- A dark window is needed in the moving front bumper of a floor robot. It hides infrared sensors but lets them see out.
- Datum: robot centre on the floor; x forward, z up (mm).
- Bumper face: upright cylinder, radius 165.
- Recess for the window: floor at radius 163.8, z 27.9 to 56.1. Seen from the side it ends at x 27.1, with 13.1 corner radii.
- Sensor openings behind it: three pairs round bearings 0 and ±16 degrees, z 41.5 to 48.5; one on each side, x 29 to 48.5, z 41 to 49.
- A rubber strip is glued over the face afterwards, z 29 to 34, out to 72 degrees each side. A pocket in its back, 0.7 deep at bearing 0, clears the stub of the window's gate.
- Knocks: a 2.5 kg robot at 0.3 m/s, many times a run.
- Volume: 100,000 a year.

Polycarbonate takes the knocks and can be tinted dark while it still passes infrared. The window is moulded to its curve, so it lies in the recess without being sprung and doesn't pull at its glue.

It is 1.2 mm thick throughout. The bumper backs it everywhere except at the sensor openings, so it needs no ribs, and an even wall distorts the sensors' view least. It lies on 0.05 mm of glue and so stands 0.05 proud of the face, with 0.1 mm of room along its top and bottom. At the ends that would be too little: each lies 232 mm round the curve from the middle, and moulding varies that length by some 0.1%, or 0.2 mm, in window and bumper alike. So each end stops 0.3 mm shorter, at x 27.5; that gives it 0.4 mm of room and still covers the side openings.

One piece covers all five sensors. It runs 80.4 degrees to each side, with 13 mm corners that still cover the side openings. Drawn straight forward from the mould, its ends keep 9.6 degrees of slope, enough to release. The gate sits on the outer face at z 31.5, where the rubber strip hides its mark. One gate in the middle won't fill the window, though: each end is 232 mm away, 193 times the wall, and polycarbonate runs to some 100 times. The mould needs three, at bearings 0 and ±54 degrees, so that the melt runs 82 mm at most and its streams meet at 27 degrees, clear of the sensor openings. The strip then needs a pocket over each of the two added gates as well. The model below doesn't have these changes yet: it shows neither the gates nor the strip's pockets.

CAD program (build123d, mm):

```python
"""Bumper window."""

import math
from build123d import *

ACROSS = Plane.XZ  # sketches in x and z; its own z is the robot's -y
DRAFT = 0.6
BODY_R = 165
CROWN_Z = 80
WINDOW_Z, WINDOW_END, WINDOW_T, WINDOW_CORNER = (28, 56), 80.5, 1.2, 13
WINDOW_SHORT = 0.3  # taken off each end, round the curve, since moulding varies the length of window and bumper


def rect(x0, x1, y0, y1, r=0):
    (x0, x1), (y0, y1) = sorted((x0, x1)), sorted((y0, y1))
    return [(x0 + r, y0 + r, r), (x1 - r, y0 + r, r), (x1 - r, y1 - r, r), (x0 + r, y1 - r, r)]


def outline(corners, grow=0):
    """The face inside a taut band, led anticlockwise round circles (x, y, r); r is negative in a hollow and 0 at a sharp corner."""
    if len(corners) == 1:
        x, y, r = corners[0]
        return Face(Wire.make_circle(r + grow, Plane((x, y, 0))))
    normals = []
    for (x0, y0, r0), (x1, y1, r1) in zip(corners, corners[1:] + corners[:1]):
        angle = math.atan2(y1 - y0, x1 - x0) - math.acos((r0 - r1) / math.hypot(x1 - x0, y1 - y0))
        normals.append(Vector(math.cos(angle), math.sin(angle)))
    bends = []
    for (x, y, r), before, after in zip(corners, normals[-1:] + normals, normals):
        centre, sense = Vector(x, y), math.copysign(1, r)
        turn = (sense * math.degrees(math.atan2(before.cross(after).Z, before.dot(after)))) % 360
        middle = before.rotate(Axis.Z, sense * turn / 2)
        bends.append([centre + n * (r + grow) for n in (before, middle, after)] if r else [centre + (before + after) * (grow / (1 + before.dot(after)))])
    edges = []
    for bend, following in zip(bends, bends[1:] + bends[:1]):
        edges += [Edge.make_three_point_arc(*bend)] if len(bend) == 3 else []
        edges.append(Edge.make_line(bend[-1], following[0]))
    return Face(Wire(edges))


def prism(corners, start, end, grow=0, draft=DRAFT, on=Plane.XY):
    """An outline extruded from start to end, narrowing by the draft. On ACROSS, start and end are values of y."""
    start, end = (-start, -end) if on is ACROSS else (start, end)
    high, way = abs(end - start), math.copysign(1, end - start)
    if isinstance(corners, Face):
        face = corners if way > 0 else corners.rotate(Axis.X, 180)
    else:
        face = outline(corners if way > 0 else [(x, -y, r) for x, y, r in corners[::-1]], grow)
    if not draft:
        body = Solid.extrude(face, (0, 0, high))
    elif not isinstance(corners, Face) and len(corners) == 1:
        x, y, r = corners[0]
        body = Solid.make_cone(r + grow, r + grow - high * math.tan(math.radians(draft)), high, Plane((x, way * y, 0)))
    else:
        body = Solid.extrude_taper(face, (0, 0, high), draft)
    return body.transform_shape(Plane(on.offset(start).origin, x_dir=on.x_dir, z_dir=on.z_dir * way).reverse_transform)


def turned(profile, first=0, last=360):
    """A body of revolution about z from (r, z) corners; a third figure rounds that corner."""
    with BuildPart() as body:
        with BuildSketch(Plane.XZ.rotated((0, 0, first))) as section:
            Polygon(*[p[:2] for p in profile], align=None)
            for r, z, radius in (p for p in profile if len(p) == 3):
                fillet(section.vertices().sort_by_distance((r, z))[0], radius)
        revolve(axis=Axis.Z, revolution_arc=last - first)
    return body.part


def window_patch(inner, outer, grow=0, z=WINDOW_Z, end=WINDOW_END, corner=WINDOW_CORNER):
    """A band of the bumper's face with round ends, between two radii."""
    side_view = rect(BODY_R * math.cos(math.radians(end)), 200, *z, corner)
    return prism(side_view, -200, 200, grow=grow, draft=0, on=ACROSS) & turned([(inner, 0), (outer, 0), (outer, CROWN_Z), (inner, CROWN_Z)], -90, 90)


with BuildPart() as window:
    add(window_patch(BODY_R - WINDOW_T + 0.05, BODY_R + 0.05, end=WINDOW_END - math.degrees(WINDOW_SHORT / BODY_R)))

result = window.part
```
